Please design the soft stop that ends the opening stroke of a small air cylinder. It rides on the piston's front face, around a neck 15 mm in diameter and 2.2 mm long, and has to be fitted over the 15.92 mm rod ahead of it.

With the piston fully back, the end wall stands 20 mm in front of that face, and the stroke must be 17.8 mm. The wall has a rod hole with a 16.8 mm mouth. The bore is 40 mm. Air for the return stroke enters from the side, right at the end wall, and must still reach the piston when the stop is against it.

The piston arrives at 100 mm/s and then presses with up to 880 N, once a second, at -10 to 60 °C. We build 10,000 cylinders a year, with one stop in each.

The stop has to stretch over the rod, spring back onto its neck and take repeated blows. That calls for an elastomer, and injection-moulded urethane (TPU) suits a plain ring in this number.

The height follows from the stroke: 20 - 17.8 = 2.2 mm. The 15 mm bore matches the neck. Passing the rod stretches it by 6 per cent, and afterwards the rod's step holds it in place.

The outside is 24 mm. Beyond the mouth of the rod hole that leaves 231 mm² on the wall, so 880 N presses it with 3.8 MPa. A wider ring would lower the pressure but cover more of the piston. At 24 mm an annulus 8 mm wide stays open to the return air. How far the ring yields when cold and when hot is to be tested, since that changes the stroke slightly.

CAD program (build123d, mm):

```python
"""Bumper."""

from build123d import *

RECESS_DEPTH = 4
BORE_END = 43
RING_T = 1.75
CAP_Z = RECESS_DEPTH + RING_T
CAP_H = 5.25
PISTON_Z = CAP_Z + CAP_H
PISTON_H = 12
BUMPER_ID, BUMPER_OD = 15, 24
PISTON_STROKE = 17.8  # from fully back until the stop meets the end wall
BUMPER_H = BORE_END - PISTON_Z - PISTON_H - PISTON_STROKE
ON_FLOOR = (Align.CENTER, Align.CENTER, Align.MIN)

with BuildPart() as bumper:
    Cylinder(BUMPER_OD / 2, BUMPER_H, align=ON_FLOOR)
    Hole(BUMPER_ID / 2)

result = bumper.part
```
